Each pole of a plug-on breaker needs a jaw that grips a bus blade 2.4 mm thick, takes 30 A from it, and carries the pole's fixed contact, a silver disc of 5 mm diameter. Take the plane of the blade's leading edge and the floor of the grip pocket as datums. The pocket is 13.6 mm wide and 8.05 mm high, reaches 1.8 mm ahead of that plane and is open toward the blade. The disc's mounting face looks down, 3.4 mm below the floor and centred 3.1 mm behind the plane, in a recess 6 mm wide that runs from 1.3 mm ahead of the plane to 5.8 mm behind it. A spring clip, 0.5 mm thick, wraps the front and presses the jaw's sides 7.4 mm behind the plane. The disc is brazed on, and 600,000 jaws are made a year.

Plain copper would soften when the disc is brazed on and lose its grip. CuCr1Zr keeps its strength up to about 500 °C and still conducts well. Silver brazing takes over 600 °C, so the foot alone is heated, briefly and between electrodes, and the arms must stay below 500 °C. The jaw is blanked from 1.21 mm strip, formed on a multi-slide and silver-plated for the blade.

Two arms 8 mm high lean together from a common back. Their throat, 9 mm behind the datum plane, is about 2.0 mm wide when free, so a 2.4 mm blade opens each arm by 0.2 mm. Beyond the throat they flare to 3.9 mm and lead the blade in. The back is only as thick as the strip, which leaves room for the clip ahead of it.

A foot 5.6 mm wide folds down and then back from the same strip, with its underside 3.4 mm below the pocket's floor. It is just wider than the disc. Its section of 6.8 mm² carries 30 A at 4.4 A/mm².

The model, in CadQuery:

```python
"""Jaw. Grips a 2.4 bus blade of the one-inch plug-on pattern; its foot carries the fixed contact.

The blade's leading edge lies at Y = 42 and the pocket's floor at Z = 94.9. Y runs to the back, Z up.
"""

from math import atan2, cos, degrees, radians, sin
import cadquery as cq

SLOT_Y = 42
HUB = (2.5, 85.5)
TILT = 19
SEAT_R = 16
SEAT_ANGLE = 9
MEDIUM = 1.21
WEB = 6.4
CARRIER_L = 29.4
CONTACT_T = 1.2
JAW_Y = SLOT_Y - MEDIUM / 2
JAW_Z = 95
JAW_H = 8


def polar(origin, length, angle):
    return origin[0] + length * cos(radians(angle)), origin[1] + length * sin(radians(angle))


def bearing(start, end):
    return degrees(atan2(end[1] - start[1], end[0] - start[0]))


SEAT_ON = polar(HUB, SEAT_R, SEAT_ANGLE - TILT)
FIXED_Z, JAW_END = SEAT_ON[1] + WEB + 2 * CONTACT_T, SEAT_ON[0] + CARRIER_L


def both_sides(points):
    return points + [(-x, y) for x, y in reversed(points)]


def outline(points):
    """A polygon with rounded corners; the third number of a point is its corner's radius."""
    corners = [(u, v) for u, v, _ in points]
    sketch = cq.Sketch().polygon(corners + corners[:1])
    for u, v, r in points:
        if r:
            sketch = sketch.vertices(cq.selectors.NearestToPointSelector((u, v, 0))).fillet(r).reset()
    return sketch


def bent(points, t, r):
    """The section of a strip of thickness t, bent at inner radius r along its middle line."""
    ways = [bearing(a, b) for a, b in zip(points, points[1:])]
    left, right = [], []
    for point, before, after in zip(points, ways[:1] + ways, ways + ways[-1:]):
        turn = (after - before + 180) % 360 - 180
        for edge, side in (left, 1), (right, -1):
            corner = polar(point, side * t / 2 / cos(radians(turn / 2)), before + turn / 2 + 90)
            edge.append((*corner, turn and (r if turn * side > 0 else r + t)))
    return outline(right + left[::-1])


foot = FIXED_Z + MEDIUM / 2
grip = (
    cq.Workplane("XY", origin=(0, 0, JAW_Z))
    .placeSketch(bent(both_sides([(2.5, 53.3), (1.45, 51), (5.3, JAW_Y)]), MEDIUM, 1))
    .extrude(JAW_H)
)
bracket = (
    cq.Workplane("YZ", origin=(-2.8, 0, 0))
    .placeSketch(bent([(JAW_Y, JAW_Z), (JAW_Y, foot), (JAW_END, foot)], MEDIUM, 1))
    .extrude(2 * 2.8)
)

result = grip.union(bracket)
```
